When the rider of a motorcycle kicks, this gear takes the drive from a 24-tooth, module 3 gear with a profile shift of -0.2 and a 12 mm face, on 60 mm centres, and passes 121 N m to a ratchet hub on the gearbox's input shaft through one-way teeth on its end face; the hub copies whatever teeth are chosen. Seen from that end, the kick turns the gear clockwise. It turns and slides on a 24.97 mm sleeve. At rest a cam plate, reaching to 18 mm from the axis, holds that end face 3 mm back from its driving place; a coil spring of 31 mm outside diameter pushes from the other end. At rest the 24-tooth gear begins 3 mm behind the end face. It is oil-splashed, and 400 a year are needed.

Centres of 60 mm at module 3 leave 16 teeth. The gear is 16MnCr5, turned, hobbed, milled to form the ratchet teeth, case hardened and ground in its 25.05 mm bore, because both sets of teeth and the bore wear.

The end face carries 12 ratchet teeth, 2.2 mm high, between radii of 13 and 17 mm. With 3 mm of lift they part by 0.8 mm. A load of 121 N m at 15 mm is 8 kN, or 670 N a tooth; on 2.2 x 4 mm that is about 76 MPa. Each tooth has a steep driving side and a 3 mm ramp that slips when the engine overruns.

Behind them is a plain hub of 41.5 mm. The cam plate bears on its face outside the teeth, and it lies just below the gear's roots, so the hob runs out over it. The gear teeth are 14.5 mm long, so the driver's 12 mm face is fully covered in the driving place. A 32 mm pocket seats the spring.

CAD program (CadQuery, mm):

```python
"""Starter gear."""

from math import acos, atan2, cos, degrees, hypot, pi, radians, sin, tan
import cadquery as cq


def polar(r, angle):
    return (r * cos(radians(angle)), r * sin(radians(angle)))


STARTER = (3, 16, 0.2)
BACKLASH = 0.15
TOOTH_H, TOOTH_IN, TOOTH_OUT, TEETH, TOOTH_LAND, TOOTH_RAMP, STARTER_LIFT = 2.2, 13, 17, 12, 1, 3, 3


def toothed(sketch, gear, backlash):
    """Involute teeth of 20 degrees, the first on +x."""
    (module, teeth, shift), a = gear, radians(20)
    pitch = module * teeth / 2
    base, root, tip = pitch * cos(a), pitch - (1.25 - shift) * module, pitch + (1.05 + shift) * module
    roll, step = (pitch - root) / tan(a), 360 / teeth
    foot = hypot(root, roll)
    middle = 0.6 * foot + 0.4 * tip

    def half(r):
        b = acos(min(base / r, 1))
        return degrees((pi / 2 + 2 * shift * tan(a) - backlash / module) / teeth + tan(a) - a - tan(b) + b)

    def under(y):  # the fillet that the hob's corner leaves
        return hypot(root, y), step / 2 - degrees(atan2(y, root) + (module * (pi / 4 - 1.25 * tan(a)) + backlash / 2 - y) / pitch)

    start = under(0)[1]
    r, t = under(0.55 * roll)
    sketch = sketch.moveTo(*polar(root, -start))
    for k in range(teeth):
        for through, end in (
            ((r, -t), (foot, -half(foot))),
            ((middle, -half(middle)), (tip, -half(tip))),
            ((tip, 0), (tip, half(tip))),
            ((middle, half(middle)), (foot, half(foot))),
            ((r, t), (root, start)),
            ((root, step / 2), (root, step - start)),
        ):
            sketch = sketch.threePointArc(*[polar(d, angle + k * step) for d, angle in (through, end)])
    return sketch.close()


def tip_d(gear):
    return gear[0] * (gear[1] + 2 + 2 * gear[2])


def gaps(gear, start, end, backlash=BACKLASH):
    """What the hob takes."""
    blank = cq.Workplane("XY", origin=(0, 0, start)).circle(tip_d(gear) / 2 + 2)
    return toothed(blank, gear, backlash).extrude(end - start)


def off_teeth(z):
    """What is cut from a ring to leave face teeth that stand on this level."""
    cut = cq.Workplane("XY", origin=(0, 0, z)).circle(TOOTH_OUT + 0.5).extrude(TOOTH_H)
    tooth = (
        cq.Workplane("YZ", origin=(9, 0, 0))
        .polyline([(0, z), (TOOTH_LAND + TOOTH_RAMP, z), (TOOTH_LAND, z + TOOTH_H), (0, z + TOOTH_H)])
        .close()
        .extrude(13)
    )
    for k in range(TEETH):
        cut = cut.cut(tooth.rotate((0, 0, 0), (0, 0, 1), 360 * k / TEETH))
    return cut


STARTER_L, STARTER_HUB, STARTER_BORE, STARTER_SEAT = 18, STARTER_LIFT + 0.5, 25.05, 16  # the cam plate lifts it by its hub's plain face, and never meets its teeth

tip_r, hub_r, bore_r, seat_r = tip_d(STARTER) / 2, 41.5 / 2, STARTER_BORE / 2, 32 / 2
c, b = 0.2, 0.3  # chamfers outside and in the bore

outside = [
    (tip_r - c, -STARTER_L),
    (tip_r, -STARTER_L + c),
    (tip_r, -STARTER_HUB - c),
    (tip_r - c, -STARTER_HUB),
    (hub_r, -STARTER_HUB),
    (hub_r, -c),
    (hub_r - c, 0),
    (TOOTH_OUT, 0),
    (TOOTH_OUT, TOOTH_H - c),
    (TOOTH_OUT - c, TOOTH_H),
]
inside = [
    (seat_r + b, -STARTER_L),
    (seat_r, -STARTER_L + b),
    (seat_r, -STARTER_SEAT),
    (bore_r + b, -STARTER_SEAT),
    (bore_r, -STARTER_SEAT + b),
    (bore_r, -b),
    (bore_r + b, 0),
    (TOOTH_IN, 0),
    (TOOTH_IN, TOOTH_H - b),
    (TOOTH_IN + b, TOOTH_H),
]

wheel = (
    cq.Workplane("XZ")
    .polyline(outside + inside[::-1])
    .close()
    .revolve(360, (0, 0, 0), (0, 1, 0))
    .cut(gaps(STARTER, -STARTER_L, -STARTER_HUB))
    .cut(off_teeth(0))
)

result = wheel
```
